- Keeps cut grass from packing into the hollow inner side of a mower's driven wheel. It turns with the wheel.
- Datum: the wheel's inner plane, outward positive.
- Rim: inside diameter 187.2 mm at the plane, 0.1 mm less in radius at 5 mm.
- Three screw bosses on the wheel, 120° apart on a 66 mm radius, end at 2.8 mm and take 3.5 mm thread-forming screws.
- The rest of the wheel stays beyond 6 mm.
- In the middle, a gearbox nose that doesn't turn, 44 mm across, reaches in to 5 mm.
- Fixed screw heads come within 3.5 mm of the plane on the inboard side, out to a radius of 45 mm.
- Speed 36 rpm. Loads: stalks, wet clippings and a hose.
- 120,000 a year.

The part is a lid that only has to stay flat and leave no wide gaps. A plain ring 2.8 mm thick fills the space between the inner plane and the bosses exactly, so its inboard face is flush and keeps clear of the fixed screw heads.

It is 185 mm across, which leaves 1.1 mm to the rim. The bore is 48 mm, a running gap of 2 mm round the gearbox nose. A disc this wide and thin would warp as it cools, so both edges turn into the wheel as lips, 5 mm high outside and 5.5 mm inside. The inner lip also makes the gap round the nose longer, which slows grass down. Both lips stay under the 6 mm where the wheel begins.

PP-GF30 is stiff and indifferent to water. With all lips on one side and three plain 3.9 mm holes, a simple two-plate mould does it.

CAD program (CadQuery, mm):

```python
"""Wheel back. Keeps grass out of the wheel."""

import cadquery as cq

MEDIUM = (3.5, 6.6, 2.9, 2.8, 3.9)
BACK_R = 92.5
WHEEL_SCREWS = (66, 3)

back = (
    cq.Workplane("XZ")  # sketch (x, z), depth -y
    .polyline([(24, 0), (BACK_R, 0), (BACK_R - 0.1, 5), (BACK_R - 2.1, 5), (BACK_R - 2.3, 2.8), (26.2, 2.8), (26, 5.5), (24.1, 5.5)])
    .close()
    .revolve(360, (0, 0, 0), (0, 1, 0))
)

screws, count = WHEEL_SCREWS
back = (
    back.copyWorkplane(cq.Workplane("XY", origin=(0, 0, 5.5)))
    .polarArray(screws, 0, 360, count)
    .hole(MEDIUM[4])
)

result = back
```
